Design the removable upper half of a split ring that holds an anodised housing, or a stack of foam, in the hull of an underwater vehicle. From the hull's axis, the housing is 240 mm across, and the lower half has its joint face 0.5 mm below the axis and M6 threads 151 mm out on both sides; M8 tie rods for the foam pass lengthwise at 93 mm out and 93 up, and two 20 mm ribs butt against one end face, with M6 threads 60 mm out and 120 up, while foam lies flat on the other. Foam lifts each ring with up to 180 N in sea water, and fifteen are needed a year.

Acetal suits a clamp on an anodised housing: it does not corrode, does not scratch the coat, and keeps the housing electrically apart from the frame. Fifteen a year are routed from 25 mm plate, with 3.2 mm radii in the inside corners for the cutter.

The half ring is 240 mm inside and 290 outside. That puts the tie rods' 9 mm holes well within the 25 mm rim. Ears reach 160 mm out for the two M6 clamp screws, and 25 mm of thickness leaves 9 mm beside each hole.

The joint face stops 0.5 mm above the axis. With the lower half that makes a 1 mm gap, so the screws squeeze the housing before the halves meet. A ring that holds foam has nothing firm in its bore: there the screws would close the gap and set the half ring 1 mm low, and the holes for the ribs' screws, with 0.3 mm of clearance, would miss their threads. Such a ring therefore gets a 1 mm shim round each clamp screw, between the joint faces, before it is screwed together: a washer cut from acetal sheet, 12 mm across with a 6.6 mm hole, so that it bears on more than the screw's 10 mm head does. A ring round a housing goes without, since shims would keep its screws from squeezing the housing. The holes for the ribs' screws are countersunk on the face where the foam lies, so that the heads do not hold it off.

CAD program (FreeCAD, mm):

```python
"""Strap."""

import math
import FreeCAD as App
import Part
from FreeCAD import Vector

SPINE_W = 100
HULL_D, RING_T, RING_SPLIT, EAR_X, EAR_H = 290, 25, 1, 151, 22
TIE_AT = 93
RIB_T = 20
RIB_X = SPINE_W / 2 + RIB_T / 2
RIB_TOP = 120
MAIN = dict(d=240)
CLEAR = {3: 3.4, 4: 4.5, 5: 5.5, 6: 6.6, 8: 9}
Y, Z = Vector(0, 1, 0), Vector(0, 0, 1)
SIDES = (-1, 1)


def drill(part, diameter, depth, points, normal=Z):
    return part.cut([Part.makeCylinder(diameter / 2, depth, point, -normal) for point in points])


def sink(part, size, depth, points):
    """Clearance holes, countersunk for ISO 10642."""
    part = drill(part, CLEAR[size], depth, points)
    head, hole = 1.12 * size, CLEAR[size] / 2
    return part.cut([Part.makeCone(head, hole, head - hole, point, -Z) for point in points])


EAR_SCREWS = [Vector(side * EAR_X, EAR_H, RING_T / 2) for side in SIDES]
UPPER_TIES = [Vector(side * TIE_AT, TIE_AT, RING_T) for side in SIDES]
RIB_SCREWS = [Vector(side * RIB_X, RIB_TOP, RING_T) for side in SIDES]


def profile(inside):
    """The upper half ring with its ears, and the cutter's radius in its inside corners."""
    outer, inner = HULL_D / 2, MAIN["d"] / 2
    low = RING_SPLIT / 2  # half the gap; in a ring that holds foam, shims as thick as RING_SPLIT fill it
    ear_end = EAR_X + 9
    inner_x = math.sqrt(inner**2 - low**2)
    centre_y = EAR_H + inside
    centre_x = math.sqrt((outer + inside)**2 - centre_y**2)

    centre = Vector(centre_x, centre_y, 0)
    inward = centre * (-1 / centre.Length)
    middle = inward - Y
    right = [
        Vector(inner_x, low, 0),
        Vector(ear_end, low, 0),
        Vector(ear_end, EAR_H, 0),
        Vector(centre_x, EAR_H, 0),
        centre + middle * (inside / middle.Length),
        centre + inward * inside,
    ]
    left = [Vector(-p.x, p.y, 0) for p in right]

    curves = [
        Part.LineSegment(right[0], right[1]),
        Part.LineSegment(right[1], right[2]),
        Part.LineSegment(right[2], right[3]),
        Part.Arc(right[3], right[4], right[5]),
        Part.Arc(right[5], Vector(0, outer, 0), left[5]),
        Part.Arc(left[5], left[4], left[3]),
        Part.LineSegment(left[3], left[2]),
        Part.LineSegment(left[2], left[1]),
        Part.LineSegment(left[1], left[0]),
        Part.Arc(left[0], Vector(0, inner, 0), right[0]),
    ]
    return Part.Face(Part.Wire([curve.toShape() for curve in curves]))


def make_strap():
    part = profile(3.2).extrude(Z * RING_T)
    part = drill(part, CLEAR[6], EAR_H, EAR_SCREWS, Y)
    part = drill(part, CLEAR[8], RING_T, UPPER_TIES)
    return sink(part, 6, RING_T, RIB_SCREWS)


result = make_strap()
Part.show(result)
```
